The outer shell of our mower floats on four short struts, so that it can give when it meets a tree. Each strut tilts up to 11.5° in any direction.

- Lower end: a ball joint in an acetal plunger, for a ball of 11 mm.
- Upper end: a snap socket under the shell, for a ball of 8 mm, 40 mm above the lower one.
- A rubber boot grips the strut between 26.5 and 30 mm above the lower ball's centre. Its hole is 4.1 mm and should be stretched a little.

Standing load is 6 N down. If someone lifts the mower by its shell, each strut is pulled with about 40 N; snapping the shell on pushes with an estimated 130 N. It has to work dry for years. Volume: 40,000 a year.

Snapping on is the worst load, since it tries to buckle the neck. At 4.4 mm diameter the neck stretches the boot's hole by 0.3 mm. Its buckling load is π² × 5,000 × 18.4 / 40² = 567 N for damp glass-filled nylon, four times the 130 N. The 40 N pull gives only 2.6 MPa.

Nylon also runs dry against the acetal of the plunger.

Two balls and a neck in one piece mean injection moulding, with the rod lying in the parting plane so that no slides are needed. An 11 mm ball of solid plastic would sink as it cools and lose its roundness. Both balls are therefore cored from either side, with 5 mm and 3 mm holes that leave a 2 mm web in the middle. The holes run across the rod, so the neck meets solid plastic.

The gate is on the pole of the large ball, at the end away from the neck.

The part in CadQuery (millimetres):

```python
"""Rocking rod. Lies along x, as it is moulded; both balls are cored from either side."""

import math
import cadquery as cq

SIDES = (-1, 1)  # below and above the parting plane
ROD_REACH = 40
BALL_D = 11
TOP_BALL_D = 8
NECK_D = 4.4


def tan(degrees):
    return math.tan(math.radians(degrees))


def bore(x, d, z0, z1, draft):
    """A hole at x, d across at z0, that narrows by the draft toward z1."""
    length = abs(z1 - z0)
    return cq.Solid.makeCone(
        d / 2,
        d / 2 - length * tan(draft),
        length,
        pnt=cq.Vector(x, 0, z0),
        dir=cq.Vector(0, 0, z1 - z0),
    )


rod = (
    cq.Workplane("YZ")
    .circle(NECK_D / 2)
    .extrude(ROD_REACH)
    .union(cq.Workplane("XY").sphere(BALL_D / 2))
    .union(cq.Workplane("XY", origin=(ROD_REACH, 0, 0)).sphere(TOP_BALL_D / 2))
)
for x, d in ((0, 5), (ROD_REACH, 3)):
    for way in SIDES:
        rod = rod.cut(cq.Workplane(obj=bore(x, d, way * 6, way * 1, 3)))

result = rod
```
